- A small thumb lever in a prosthetic hand swings 32° on a fixed steel axle. This part is the bearing between them, and also keeps the lever off the fork's cheeks.
- Datum: the lever's near face, z = 0, with +z out of the lever.
- Lever: bore 6.5 mm, from z = 0 to −10.6, aluminium.
- Axle: 4.45 mm.
- Cheeks: at z = +1.1 and z = −10.9, aluminium.
- Room round the axis beside the lever: 5.8 mm radius.
- Worst load: 90 N parallel to the axle at the thumb's tip, 51 mm away from it, which tilts the lever.
- Moved by hand many times a day, washed in water, never lubricated again.
- 300 a year.

Nobody will oil this bearing, so it is oil-filled sintered bronze, turned from bar. Sharp tools leave the pores open.

Tilting decides the length. The bushing takes nearly the whole gap: 11.8 mm of the 12 mm between the cheeks. After 0.3 mm chamfers the bore bears over 11.2 mm, and its ends see 6 × 90 × 51 / (4.5 × 11.2²) = 49 MPa. This bronze stands about 55.

The seat is 6.52 mm, a 0.02 mm press fit in the lever. The bore is made 4.5 mm; pressing closes it a little and leaves running play on the 4.45 mm axle.

An 11 mm flange, 1 mm thick, runs against the near cheek. The other end stands 0.2 mm out of the lever and runs against the far one, so aluminium never rubs on aluminium.

The model, in CadQuery:

```python
"""Bushing. The flange's underside is z = 0."""

import cadquery as cq

GAP_W = 12
PIVOT_D = 4.5
BUSH_OD, BUSH_TIGHT, BUSH_L = 6.5, 0.02, GAP_W - 0.2
BUSH_FLANGE_D, BUSH_FLANGE_T, BUSH_CHAMFER = 11, 1, 0.3

seat, end = (BUSH_OD + BUSH_TIGHT) / 2, BUSH_FLANGE_T - BUSH_L

bushing = (
    cq.Workplane("XZ")
    .polyline([
        (PIVOT_D / 2, end),
        (seat, end),
        (seat, 0),
        (BUSH_FLANGE_D / 2, 0),
        (BUSH_FLANGE_D / 2, BUSH_FLANGE_T),
        (PIVOT_D / 2, BUSH_FLANGE_T),
    ])
    .close()
    .revolve(360, (0, 0, 0), (0, 1, 0))
    .faces("<Z or >Z")
    .edges()
    .chamfer(BUSH_CHAMFER)
)

result = bushing
```
